Three push buttons on top of a robot switch its motors on, reset its controller and free its brakes. They need a plate that carries them over an opening in the top deck, so that they can be wired on the bench and dropped in as one. The opening is 18 mm wide and 62 long. Around its centre the deck has four M3 threads, at ±11 across and ±39 along. Each button has an M8 x 1 thread, a 12 mm head and, underneath, a nut of 13 mm across flats. People press with a thumb, up to 50 N, and must not hit two buttons at once. Indoors; one plate a year.

The opening sets the pitch. A 13 mm nut is 15 across its corners, so in a length of 62 the outer buttons can stand at most 23.5 from the middle. I put them at 22. That leaves 10 mm between the heads, enough to press one without its neighbour.

The plate is a flat laser-cut blank of 1.21 mm 5052 sheet, 34 x 90 with corners of 3 mm, which leaves 6 mm from each screw's centre to the edges. The button holes are 8.2.

It can be this thin because the deck supports it on both sides of an 18 mm gap. Beside a hole, some 13.8 mm of width carries the thumb: 50 x 18 / 4 x 6 / (13.8 x 1.21²) = 67 MPa, about a third of yield.

The model, in build123d:

```python
"""Button plate. Motors on, reset and brake release"""

from math import radians, sin, tan
from build123d import *

UNDER = (Align.CENTER, Align.CENTER, Align.MAX)
CUT = Mode.SUBTRACT
SKIN = 1.21
CLEAR = {2: 2.4, 2.5: 2.9, 3: 3.4, 4: 4.5, 5: 5.5, 6: 6.6}
PANEL_HOLE = 8.2
SOCKET_PLATE = (92, 108)
LAMP_PLATE = (56, 52)
BUTTON_PLATE = (34, 90)
BUTTON_PITCH = 22


def outline(points, plane=Plane.XY):
    """A flat face through the corners (x, y); a third number rounds that corner."""
    if sum(a[0] * b[1] - a[1] * b[0] for a, b in zip(points, [*points[1:], points[0]])) < 0:
        points = points[::-1]
    corners = []
    for before, here, after in zip([points[-1], *points], points, [*points[1:], points[0]]):
        at, r = Vector(here[:2]), here[2] if len(here) > 2 else 0
        back, on = (Vector(before[:2]) - at).normalized(), (Vector(after[:2]) - at).normalized()
        half = radians(back.get_angle(on)) / 2
        corners.append((at + back * r / tan(half), at + (back + on).normalized() * (r / sin(half) - r), at + on * r / tan(half)) if r else (at,))
    edges = []
    for here, after in zip(corners, [*corners[1:], corners[0]]):
        if len(here) > 1:
            edges.append(Edge.make_three_point_arc(*here))
        if (after[0] - here[-1]).length > 1e-6:
            edges.append(Edge.make_line(here[-1], after[0]))
    return plane * Face(Wire(edges))


def oblong(x0, x1, y0, y1, r=0):
    return [(x0, y0, r), (x1, y0, r), (x1, y1, r), (x0, y1, r)]


def block(x0, x1, y0, y1, z0, z1, r=0, mode=Mode.ADD):
    """A block between its faces, with the upright edges rounded."""
    extrude(outline(oblong(x0, x1, y0, y1, r), Plane.XY.offset(z0)), z1 - z0, mode=mode)


def grid(size, at=Location()):
    return [at * Pos(i * size[0] / 2, j * size[1] / 2) for i in (-1, 1) for j in (-1, 1)]


def on(frame, pattern):
    return [frame * at for at in pattern]


def holes(pattern, d, home=Location(), depth=8):
    """Holes down from the places of a pattern, for a piece whose own origin lies at home."""
    with Locations(*on(home.inverse(), pattern)):
        Cylinder(d / 2, depth, align=UNDER, mode=CUT)


SOCKET_SCREWS, LAMP_SCREWS, BUTTON_SCREWS = (grid((w - 12, h - 12), Pos(0, 0, SKIN)) for w, h in (SOCKET_PLATE, LAMP_PLATE, BUTTON_PLATE))
PUSHES = [Pos(0, k * BUTTON_PITCH, SKIN) for k in (-1, 0, 1)]
size = BUTTON_PLATE
fixings = BUTTON_SCREWS
parts = PUSHES

with BuildPart() as plate:
    block(-size[0] / 2, size[0] / 2, -size[1] / 2, size[1] / 2, 0, SKIN, 3)
    holes(fixings, CLEAR[3])
    holes(parts, PANEL_HOLE)

result = plate.part
```
